Guide and shield for one plug-in optical module at a switch's front. Datum: mouth (y), board top (z), centre (x), in mm.

- Module to SFF-8432: clear inside 14 x 8.95, length 48.8. Its latch post, 0.65 high, lies 2.5 to 5.1 behind the mouth on the underside; it must lock by itself and be freed by the module's bail.
- Board from y 15.3 back, 1.6 thick, with 1.0 holes: x -7.125 at y 18, 28, 37, 46; x 7.125 at y 37, 46.
- Connector 11 x 9 x 5.4 on the board, centred at y 42.5.
- Earthed steel wall, y 12.3 to 13.3, window 15 x 9.95 from z -0.25; contact all round.
- Plastic bezel, y 0.3 to 2.3, window 15.2 x 10.15 from z -0.35; under the latch, a notch 6.2 wide goes down to z -2.15. The module's shoulder must stop on the cage, not on the bezel.
- A light pipe runs above; its fin, 1.2 wide, y 16 to 22, needs guiding on the roof.
- The next cage is 16.25 away.
- The module's heat must get out.
- 40,000 yearly.

Spring, shield and solder pins in one piece suggest nickel silver strip, 0.25 mm thick. It is pierced and lanced in a progressive die, wrapped round a mandrel and laser-welded along the floor and the rear corners.

The latch is a tongue of 5 x 16 mm cut in the floor, with a 3 mm square hole for the post. It is bent 3° inward to follow a thin module, and its lip is turned down 35° as a ramp. It moves almost wholly ahead of the board, and the bezel is notched under its tip, so it has room below.

Ten fingers, 6 mm long, stand out by 4°, or 0.42 mm at the tip. The window leaves 0.25 mm, so they press by about 0.17 mm on all four sides.

The floor ends at 34 mm to clear the connector. Six pins enter the board. Two lips on the roof, 1.3 mm apart, guide the pipe's fin, and 15 holes of 3 mm let heat out.

The part in CadQuery (millimetres):

```python
"""SFP cage. Folded from one strip and welded shut, with a latch tongue in its floor and fingers that press 0.17 on the steel front wall."""

import math

import cadquery as cq

SIDES = (-1, 1)
BEZEL_DEPTH = 12
FRONT_Y = BEZEL_DEPTH
RELIEF = 0.5
CAGE_W = 14
CAGE_H = 8.95
CAGE_L = 48.8
CAGE_Y = -0.3  # the mouths stand just proud of the bezel, so that a module's shoulder stops on the cage
FOIL = 0.25
PIPE_FIN = 1.2
FLOOR_L, WELD_GAP, FLOOR_RELIEF, FLAP_H = 34, 0.05, 1, CAGE_H - RELIEF
TONGUE, SLIT, LATCH_LIP, LIP_ANGLE, LATCH_Y, LATCH_HOLE = (5, 16), 0.4, 1.6, 35, 3.8, 3  # SFF-8432: the module's post is 2.5 to 5.1 behind the mouth
TONGUE_RISE = 3  # degrees inward: it follows the thinnest module up to the roof
FINGER, FINGER_Y, FINGER_RISE = (1.5, 6), FRONT_Y - CAGE_Y - 2, 4
GUIDE_Y, GUIDE_L, GUIDE_GAP, GUIDE_H = 19, 6, PIPE_FIN + 0.1, 2  # two lips on the roof aim the light pipe
CAGE_VENT, CAGE_VENTS = 3, [(4.2 * i, 24.5 + 4.5 * j) for i in (-1, 0, 1) for j in range(5)]
ROOF_FINGERS, WALL_FINGERS, FLOOR_FINGERS = (-4.5, -1.5, 1.5, 4.5), (3.2, 6.2), (-4.3, 4.3)
CAGE_PIN = (0.7, 2.4)
CAGE_PINS = [(-1, 18), (-1, 28), (-1, 37), (-1, 46), (1, 37), (1, 46)]  # side, y
BACK = (True, False, False)


def facing_front(y):
    """A workplane with x and z as its axes; it looks toward the front."""
    return cq.Workplane("XZ", origin=(0, y, 0))


def on_side(side, x, points):
    """Places on a side wall, z pointing outward."""
    return [cq.Location((side * x, y, z), (0, 1, 0), side * 90) for y, z in points]


def heading(angle):
    """Unit vector at an angle in degrees."""
    return cq.Vector(math.cos(math.radians(angle)), math.sin(math.radians(angle)))


def folded(plane, points, length, t, r):
    """Sheet whose middle runs through the points, bent with inside radius r."""
    points = [cq.Vector(p) for p in points]
    ways = [(b - a).normalized() for a, b in zip(points, points[1:])]
    middle = r + t / 2

    # points of the middle line with their directions; each bend has a start, a middle and an end
    stations = [(points[0], ways[0])]
    for p, u, v in zip(points[1:], ways, ways[1:]):
        turn = u.getAngle(v) / 2
        setback = middle * math.tan(turn)
        inward = (v - u).normalized() * (middle / math.cos(turn) - middle)
        stations += [(p - u * setback, u), (p + inward, (u + v).normalized()), (p + v * setback, v)]
    stations.append((points[-1], ways[-1]))

    left = [p + cq.Vector(-d.y, d.x) * (t / 2) for p, d in stations]
    right = [p - cq.Vector(-d.y, d.x) * (t / 2) for p, d in reversed(stations)]
    sheet = plane.moveTo(right[-1].x, right[-1].y)
    for edge in (left, right):
        sheet = sheet.lineTo(edge[0].x, edge[0].y)
        for i in range(1, len(edge) - 1, 3):
            sheet = sheet.lineTo(edge[i].x, edge[i].y).threePointArc(edge[i + 1], edge[i + 2])
        sheet = sheet.lineTo(edge[-1].x, edge[-1].y)
    return sheet.close().extrude(length)


h, bend = FOIL / 2, 2 * FOIL
x, top, half = CAGE_W / 2 + h, CAGE_H + FOIL + h, CAGE_W / 2 - FOIL
wall = CAGE_L - bend
knee = cq.Vector(TONGUE[1], h) + heading(180 - TONGUE_RISE) * (TONGUE[1] - LATCH_LIP)
lip = knee + heading(180 + LIP_ANGLE - TONGUE_RISE) * LATCH_LIP

cage = folded(facing_front(wall), [(-x, 0), (-x, top), (x, top), (x, bend)], wall, FOIL, FOIL)
cage = cage.union(
    folded(facing_front(FLOOR_L), [(x, top / 2), (x, h), (-CAGE_W / 2 + WELD_GAP, h)], FLOOR_L, FOIL, FOIL)
)
cage = cage.union(
    folded(
        cq.Workplane("YZ", origin=(-half, 0, 0)),
        [(wall - 2, top), (CAGE_L - h, top), (CAGE_L - h, 0)],
        2 * half,
        FOIL,
        FOIL,
    )
)
# the rear flap laps the walls' ends
cage = cage.union(
    cq.Workplane(origin=(0, CAGE_L - FOIL, 0)).box(CAGE_W + 2 * FOIL, FOIL, FLAP_H, centered=BACK)
)
cage = cage.union(
    cq.Workplane().pushPoints([(s * x, wall) for s in SIDES]).box(FOIL, FOIL - WELD_GAP, FLAP_H, centered=BACK)
)
cage = cage.union(
    cq.Workplane(origin=(x, FLOOR_L + FLOOR_RELIEF, 0)).box(
        FOIL, wall - FLOOR_L - FLOOR_RELIEF, bend, centered=BACK
    )
)
cage = cage.union(
    cq.Workplane(origin=(0, 0, -CAGE_PIN[1]))
    .pushPoints([(s * x, y) for s, y in CAGE_PINS])
    .box(FOIL, *CAGE_PIN, centered=(True, True, False))
)

cage = cage.cut(cq.Workplane().box(TONGUE[0] + 2 * SLIT, TONGUE[1] + RELIEF, FOIL, centered=BACK))
cage = cage.union(
    folded(
        cq.Workplane("YZ", origin=(-TONGUE[0] / 2, 0, 0)),
        [(TONGUE[1] + RELIEF, h), (TONGUE[1], h), knee, lip],
        TONGUE[0],
        FOIL,
        FOIL,
    )
)
cage = cage.cut(
    cq.Workplane(origin=(0, LATCH_Y, 0)).box(LATCH_HOLE, LATCH_HOLE, CAGE_H / 2, centered=(True, True, False))
)
cage = cage.cut(
    cq.Workplane(origin=(0, 0, top)).pushPoints(CAGE_VENTS).circle(CAGE_VENT / 2).extrude(FOIL, both=True)
)

for side in SIDES:
    cage = cage.cut(
        cq.Workplane(origin=(side * (GUIDE_GAP + FOIL + GUIDE_H + h) / 2, GUIDE_Y, top)).box(
            GUIDE_H + h, GUIDE_L, FOIL
        )
    )
    cage = cage.union(
        cq.Workplane(origin=(side * (GUIDE_GAP + FOIL) / 2, GUIDE_Y, top - h)).box(
            FOIL, GUIDE_L, GUIDE_H + FOIL, centered=(True, True, False)
        )
    )

root = FINGER_Y - FINGER[1] / 2
roots = [cq.Location((u, root, top)) for u in ROOF_FINGERS]
roots += [cq.Location((u, root, h), (0, 1, 0), 180) for u in FLOOR_FINGERS]
roots += [place for side in SIDES for place in on_side(side, x, [(root, z) for z in WALL_FINGERS])]
rise = cq.Location((0, 0, 0), (1, 0, 0), FINGER_RISE)
finger = cq.Workplane().box(*FINGER, FOIL, centered=(True, False, True)).val()
for place in roots:
    cage = cage.cut(cq.Workplane(obj=finger.moved(place)))
    cage = cage.union(cq.Workplane(obj=finger.moved(place * rise)))

result = cage
```
